This is the plug-in end of a locking C13 connector. Origin at the middle of its face, y rearward, z toward the cord side.

- **Inlet:** recess 24.25 x 16.3; C13 form 23 x 15.8 x 18. Pins 2 x 4 at (±7, 2) and earth at (0, -2).
- **Contacts,** from behind: 5.2 wide, leaves from y 6.5, floors starting at y 18.8, their undersides 3.4 below the pins' middles. The earth contact stops on a shoulder at one side of its floor, out to x 3.3, from y 23.8.
- **Lock plate:** 4.9 wide, foot at y 5, z -6.85, leaning 16.7° forward at rest. It pushes forward with 100 N.
- **Release rod:** 6 x 2.7, underside z 3.8, tip in the face, moving back 3.7. Its upright post starts at y 19.8 and must stop there.
- **Terminal block:** 20.2 wide, butts at y 29; side barbs reach x ±10.55 at y 22, z -5.6.
- **Housing halves:** 23.4 inside, z -8.7 to 7.5, seam z -1.5. Notches at y 31 to 34.7, z -3.7 to 0.9; side windows at y 22.6 to 26.4, z -6.5 to -4.9.
- **Release collar:** covers the shoulder's top and sides, open below, with at least 0.2 play and slides back 3.6 over the housing, whose top is at z 9.3. On its return its rails, from x ±12.6 outward, z -7.2 to -5, stop against the shoulder's back at y 19.8.

250 V, pins to 70 °C, must resist ignition. 200,000 a year.

Everything enters from behind, so the nose is moulded along the pins with chambers that widen rearward, and parted at the shoulder. Slides form the sides. Flame-retardant PA6 with 30% glass keeps the lock's seat stiff.

- **Face:** 1.4 mm thick, with 2.6 x 5.2 slots that guide the pins. Draft of 0.6° brings the nose down to 22.6 x 15.4 at the face, which helps it enter.
- **Lock seat:** a solid block in front of the plate's foot slopes at the plate's 16.7°. It sets the rest angle and takes the 100 N.
- **Rod:** a channel with 0.1 mm play opens through the face. The post's way ends at y 19.8 and forms the stop.
- **Shoulder:** 26.6 x 19.5, with a raised land that seats on the inlet.
- **Cheeks:** the sides run back to y 43.5 and close the terminal block's flanks. They carry keys 4.4 mm high, which pull on both housing halves, and small latches that hold the head in the base during assembly.

The model, in FreeCAD:

```python
"""Nose."""

from math import radians, tan
import FreeCAD as App
import Part
from FreeCAD import Vector

DRAFT, PLAY, EDGE_R = 0.6, 0.1, 0.3
NOSE_W, NOSE_H, NOSE_L = 23, 15.8, 18
NOSE_R, CHAMFER_W, CHAMFER_H, CHAMFER_R = 3.7, 5.7, 5, 2.5
POLE_X, LIVE_Z, EARTH_Z = 7, 2, -2
POLES = [(-POLE_X, LIVE_Z), (POLE_X, LIVE_Z), (0, EARTH_Z)]
SLOT_W, SLOT_H = 2.6, 5.2
FLANGE_W, FLANGE_H, LAND_STEP, FLANGE_Y, BODY_Y = 26.6, 19.5, 0.4, 18.7, 19.8
FACE_T, NECK_END, NECK_W = 1.4, 29, 22.8
CHEEK_X, CHEEK_END = 10.2, 43.5  # the neck's sides run on past the live terminals, to where the screws shut the housing on them
CELL_W, CELL_TOP, CELL_DRAFT, LOCK_FLOOR = 5.1, 3.5, 0.5, -6.85  # contact and lock chambers
CORING_X, CORING_TOP, CORING_H = 4.3, -3, 4.3
CHAMFER_CORING = [(4.6, -3.3), (9, -3.3), (4.6, -7.1)]
KEY_Y, KEY_END, KEY_H = 31, 34.5, 2.2  # keys across the seam carry the pull into both halves
LATCH_X, LATCH_Y, LATCH_END, LATCH_H = 12.2, 22.8, 26.2, 1.5
BODY_TOP = 9.3
BODY_BOTTOM = -10.5
BODY_R = 3
SEAM_Z = -1.5
WALL = 1.8
RAIL_TOP = -5
ROD_W, ROD_H, ROD_Z, ROD_GAP = 6, 2.7, 3.8, 0.1
PLATE_LEAN = 16.7
PIVOT_Y = 5
PIVOT_Z = -6.85
STRIP = 0.8
TAIL_DROP = 3.4
CHANNEL_Y = 18.8
SHORT_WALL = 23
RELIEF = 0.8
EARTH_SHOULDER = 3.3
ARM_X = 10
ARM_T = 1
ARM_H = 2.6
ARM_Z = -5.6
BARB_Y = 22
BARB_WINDOW = (ARM_Z - ARM_H / 2 - 2 * PLAY, ARM_Z + ARM_H / 2 + 2 * PLAY)
BODY_H, BODY_MID = BODY_TOP - BODY_BOTTOM, (BODY_TOP + BODY_BOTTOM) / 2
NECK_H = BODY_H - 2 * (WALL + PLAY)
SIDES = (-1, 1)


def across(y, outline, inset=0):
    """The cross section at y of a convex outline of (x, z, radius) corners, moved inwards by inset."""
    points = [Vector(x, y, z) for x, z, _ in outline]
    corners = []
    for i, point in enumerate(points):
        radius = outline[i][2]
        before = (point - points[i - 1]).normalize()
        after = (points[(i + 1) % len(points)] - point).normalize()
        axis = before.cross(after).normalize()
        a, b = axis.cross(before), axis.cross(after)  # inward normals of the two sides
        inward = (a + b) * (1 / (1 + a.dot(b)))
        if radius:
            centre, r = point + inward * radius, radius - inset
            middle = centre - (a + b).normalize() * r
            corners.append((centre - a * r, middle, centre - b * r))
        else:
            corners.append((point + inward * inset,))
    edges = []
    for i, corner in enumerate(corners):
        if len(corner) == 3:
            edges.append(Part.Arc(*corner).toShape())
        edges.append(Part.LineSegment(corner[-1], corners[(i + 1) % len(corners)][0]).toShape())
    return Part.Wire(edges)


def drafted(outline, start, end, draft=0):
    """A solid from the outline at y = start to y = end, narrowing by the draft angle."""
    if not draft:
        return Part.Face(across(start, outline)).extrude(Vector(0, end - start, 0))
    inset = abs(end - start) * tan(radians(draft))
    return Part.makeLoft([across(start, outline), across(end, outline, inset)], True, True)


def crosswise(profile, half_width):
    """A (y, z) profile extruded to both sides of the middle."""
    points = [Vector(-half_width, y, z) for y, z in profile]
    return Part.Face(Part.makePolygon([*points, points[0]])).extrude(Vector(2 * half_width, 0, 0))


def both_sides(*corners):
    """The corners of a symmetric polygon from those of its right half."""
    return [*corners, *[(-u, *rest) for u, *rest in reversed(corners)]]


def rounded(width, height, radius, centre=(0, BODY_MID)):
    """A rectangle with rounded corners."""
    x, z = centre
    w, h = width / 2, height / 2
    return [(x + u * w, z + v * h, radius) for u, v in ((-1, -1), (1, -1), (1, 1), (-1, 1))]


def c13_outline():
    w, h = NOSE_W / 2, NOSE_H / 2
    return both_sides((w - CHAMFER_W, -h, CHAMFER_R), (w, CHAMFER_H - h, CHAMFER_R), (w, h, NOSE_R))


def seat(z):
    """The y of the slope on which the lock plate lies at rest."""
    return PIVOT_Y - (z - PIVOT_Z) * tan(radians(PLATE_LEAN))


def cheek_room():
    """The room between the nose's cheeks."""
    half = lambda y: CHEEK_X + (y - NECK_END) * tan(radians(DRAFT))
    corners = both_sides((half(BODY_Y), BODY_Y), (half(CHEEK_END), CHEEK_END))
    points = [Vector(x, y, -BODY_H) for x, y in corners]
    return Part.Face(Part.makePolygon([*points, points[0]])).extrude(Vector(0, 0, 2 * BODY_H))


def flared(y, half_width, low, high):
    """A chamber of the given size at y, widening to the neck's end."""
    outline = rounded(2 * half_width, high - low, 0, (0, (low + high) / 2))
    return drafted(outline, y, NECK_END, -CELL_DRAFT)


channel = ROD_W / 2 + ROD_GAP

# Cheeks with their keys and latches, and the neck between them
nose = drafted(rounded(NECK_W, NECK_H, BODY_R - WALL), BODY_Y, CHEEK_END)
keys = crosswise(
    [
        (KEY_Y, SEAM_Z - KEY_H),
        (KEY_END, SEAM_Z - KEY_H),
        (KEY_END, SEAM_Z),
        (KEY_END - 1.1 * KEY_H, SEAM_Z + KEY_H),
        (KEY_Y, SEAM_Z + KEY_H),
    ],
    FLANGE_W / 2,
)
latches = drafted(
    both_sides((NECK_W / 2 - PLAY, RAIL_TOP - LATCH_H, 0), (LATCH_X, RAIL_TOP - 0.3, 0), (LATCH_X, RAIL_TOP, 0)),
    LATCH_Y,
    LATCH_END,
)
nose = nose.fuse(keys).fuse(latches).cut(cheek_room())
neck = drafted(rounded(2 * CHEEK_X + 0.6, NECK_H - 2 * PLAY, 0), BODY_Y, NECK_END, DRAFT)
nose = nose.fuse(neck)

# Shoulder, a little lower than the upper housing half so that the returning collar can't catch on it
shoulder = drafted(rounded(FLANGE_W, FLANGE_H, BODY_R), FLANGE_Y, BODY_Y, DRAFT)
land = drafted(
    rounded(FLANGE_W - 2 * LAND_STEP, BODY_H - 2 * LAND_STEP, BODY_R - LAND_STEP), FLANGE_Y, NOSE_L
)

# C13 boss
boss = drafted(c13_outline(), NOSE_L, 0, DRAFT)
front = land.fuse(boss)
rims = [
    edge
    for edge in front.Edges
    if any(all(abs(v.Y - y) < 0.01 for v in edge.Vertexes) for y in (0, NOSE_L))
]
front = front.makeFillet(EDGE_R, rims)
nose = nose.fuse(shoulder).fuse(front).removeSplitter()

# Chambers for the contacts, the lock and the rod, and coring beside them
for x, z in POLES[:2]:
    cell = rounded(CELL_W, CELL_TOP + SLOT_H / 2, 0.3, (x, z + (CELL_TOP - SLOT_H / 2) / 2))
    nose = nose.cut(drafted(cell, FACE_T, NECK_END, -CELL_DRAFT))
nose = nose.cut(flared(FACE_T, CELL_W / 2, LOCK_FLOOR, ROD_Z))
nose = nose.cut(flared(FACE_T, channel, ROD_Z - ROD_GAP, ROD_Z + ROD_H + ROD_GAP))
for s in SIDES:
    coring = [(s * x, z, 0.5) for x, z in CHAMFER_CORING]
    nose = nose.cut(drafted(coring, FACE_T, NECK_END, -CELL_DRAFT))

# Coring of the neck, and the way for the rod's post
for s in SIDES:
    coring = rounded(
        ARM_X + 0.15 - CORING_X, CORING_H, 0.5, (s * (CORING_X + ARM_X + 0.15) / 2, CORING_TOP - CORING_H / 2)
    )
    nose = nose.cut(drafted(coring, NECK_END, BODY_Y, DRAFT))
nose = nose.cut(
    flared(
        BODY_Y,
        channel + (BODY_Y - FACE_T) * tan(radians(CELL_DRAFT)),
        ROD_Z + ROD_H / 2,
        ROD_Z + 1.5 * ROD_H,
    )
)

# Beds whose front ends stop the live contacts' floors and the earth contact's shoulder
bed_h = TAIL_DROP + 2 * PLAY
for x, z in POLES[:2]:
    live_bed = rounded(CELL_W + 2 * PLAY, bed_h, 0, (x, z - bed_h / 2))
    nose = nose.cut(drafted(live_bed, NECK_END, CHANNEL_Y - 2 * PLAY, DRAFT))
bed_w, bed_t = EARTH_SHOULDER + 0.2, STRIP + 0.5
earth_bed = rounded(bed_w, bed_t, 0, (bed_w / 2, EARTH_Z - TAIL_DROP - 0.3 + bed_t / 2))
nose = nose.cut(drafted(earth_bed, NECK_END, SHORT_WALL + RELIEF - 2 * PLAY, DRAFT))

# Sloping seat for the lock plate's foot
low, high = LOCK_FLOOR - 0.3, EARTH_Z - SLOT_H / 2 - 0.2
nose = nose.fuse(
    crosswise([(1, low), (seat(low), low), (seat(high), high), (1, high)], CELL_W / 2 + 0.3)
)

# Pin slots, the window for the rod's tip, and windows for the terminal block's barbs
for x, z in POLES:
    nose = nose.cut(Part.makeBox(SLOT_W, FACE_T, SLOT_H, Vector(x - SLOT_W / 2, 0, z - SLOT_H / 2)))
rod_window = Part.makeBox(2 * channel, FACE_T, ROD_H + 2 * ROD_GAP, Vector(-channel, 0, ROD_Z - ROD_GAP))
nose = nose.cut(rod_window)
for s in SIDES:
    x = s * (ARM_X - ARM_T)
    nose = nose.cut(
        Part.makeBox(
            3,
            BARB_Y + 2 * PLAY - BODY_Y,
            BARB_WINDOW[1] - BARB_WINDOW[0],
            Vector(min(x, x + s * 3), BODY_Y, BARB_WINDOW[0]),
        )
    )

result = nose.removeSplitter()
Part.show(result)
```
